- Peg that carries a piston's push to a gripper's sliding jaw.
- Heights from the housing's jaw-side face, plus toward the piston.
- Jaw: head recess 14.2 mm across from −3.8 to −2, M12 × 1 thread to +13, core hole to +15, then a ground 10 H6 bore to +22. The jaw slides along a fixed strip just below −3.8.
- Housing slot around the peg: 11 mm wide up to +30, then 8.6 mm.
- Piston: 8 mm socket from +31.7 to +39.2, in hard-anodised aluminium.
- Load across the axis: 1,280 N at each grip, 2,560 N if one finger touches first; a grip every ten seconds.
- Goes in from the jaw side, through the jaw.
- 1,000 a year.

The peg works as a short cantilever. The push acts at about +35.4 and the jaw lets go at +22, so the lever is 13.4 mm. On a 10 mm shank 2,560 N gives 350 MPa, and an ordinary grip half of that. Hardened 42CrMo4 bears it; the part is turned, then ground on shank, blend and tip.

The shank is 9.99 mm, a locating fit in the H6 bore, so that the bore takes the bending. The M12 × 1 thread only holds the peg in. It stops at +9, four pitches before the tapped thread does, so the head seats first.

The tip has to shrink to 7.97 mm for the socket. A 5 mm radius makes that change between +28 and +31, which avoids a sharp corner and clears the narrow part of the slot. The tip ends at +38.9, 0.3 mm short of the socket's floor.

The head is only 1.5 mm high and stays clear of the strip. A 5 mm hexagon socket turns it.

CAD program (FreeCAD, mm):

```python
"""Driver."""

import FreeCAD as App
import Part
from FreeCAD import Vector
from math import asin, cos, pi, radians, sin, sqrt, tan

CARBIDE_POINT = 140
LEAD_IN = 0.3
DRIVER_HEAD_D = 14
DRIVER_HEAD_H = 1.5
DRIVER_SEAT_Z = -2
KEY, KEY_DEPTH, KEY_PILOT_D, KEY_PILOT_DEPTH = 5, 4, 5.1, 5.5  # the hexagon socket, and the pilot hole drilled for it
DRIVER_THREAD_D, DRIVER_THREAD_LENGTH = 12, 15  # length: to the tap's tip
DRIVER_RELIEF_D, RELIEF_W, DRIVER_RUNOUT = 10, 2, 4  # the tap goes four pitches past the driver's thread
DRIVER_THREAD_END = DRIVER_SEAT_Z + DRIVER_THREAD_LENGTH - DRIVER_RUNOUT
DRIVER_D, DRIVER_TIP_D, DRIVER_TOP, DRIVER_PLAY = 10, 8, 38.9, 0.03
SHANK_PLAY = 0.01  # a locating fit, H6/g5: the ground bore takes the driver's bending, and its soft thread only holds it in
SHANK_D, TIP_D = DRIVER_D - SHANK_PLAY, DRIVER_TIP_D - DRIVER_PLAY
BLEND_R, BLEND_TOP = 5, 31  # the shank runs into the tip by this radius, just under the piston
BLEND_LOW = BLEND_TOP - sqrt(BLEND_R ** 2 - (BLEND_R - (SHANK_D - TIP_D) / 2) ** 2)
UP = Vector(0, 0, 1)


def point_length(d, angle):
    """Length of a drill's cone."""
    return d / 2 * tan(radians(90 - angle / 2))


def key_socket(z):
    """A broached hexagon socket, with chip room under it."""
    pilot = Part.makeCylinder(KEY_PILOT_D / 2, KEY_PILOT_DEPTH, Vector(0, 0, z))
    point = Part.makeCone(KEY_PILOT_D / 2, 0, point_length(KEY_PILOT_D, CARBIDE_POINT), Vector(0, 0, z + KEY_PILOT_DEPTH))
    return pilot.fuse(point), hexagon(KEY, z).extrude(UP * KEY_DEPTH)


def hexagon(across_flats, z):
    r = across_flats / 2 / cos(pi / 6)
    corners = [Vector(r * cos(i * pi / 3), r * sin(i * pi / 3), z) for i in range(6)]
    return Part.Face(Part.makePolygon(corners + corners[:1]))


def polyline(*points):
    return Part.makePolygon([Vector(x, 0, z) for x, z in points]).Edges


def arc(*points):
    return [Part.Arc(*[Vector(x, 0, z) for x, z in points]).toShape()]


head, thread, low = DRIVER_HEAD_D / 2, DRIVER_THREAD_D / 2, DRIVER_SEAT_Z - DRIVER_HEAD_H
shank, tip = SHANK_D / 2, TIP_D / 2
relief_top = DRIVER_SEAT_Z + RELIEF_W
half = asin((BLEND_TOP - BLEND_LOW) / BLEND_R) / 2
blend_mid = (tip + BLEND_R * (1 - cos(half)), BLEND_TOP - BLEND_R * sin(half))

outline = polyline((tip, BLEND_TOP), (tip, DRIVER_TOP - LEAD_IN), (tip - LEAD_IN, DRIVER_TOP), (0, DRIVER_TOP), (0, low), (head, low),
                   (head, DRIVER_SEAT_Z), (thread, DRIVER_SEAT_Z))
outline += arc((thread, DRIVER_SEAT_Z), (DRIVER_RELIEF_D / 2, DRIVER_SEAT_Z + RELIEF_W / 2), (thread, relief_top))
outline += polyline((thread, relief_top), (thread, DRIVER_THREAD_END - (thread - shank)),
                    (shank, DRIVER_THREAD_END), (shank, BLEND_LOW))
outline += arc((shank, BLEND_LOW), blend_mid, (tip, BLEND_TOP))

driver = Part.Face(Part.Wire(outline)).revolve(Vector(0, 0, 0), UP, 360)
for tool in key_socket(low):
    driver = driver.cut(tool)

result = driver.removeSplitter()
Part.show(result)
```
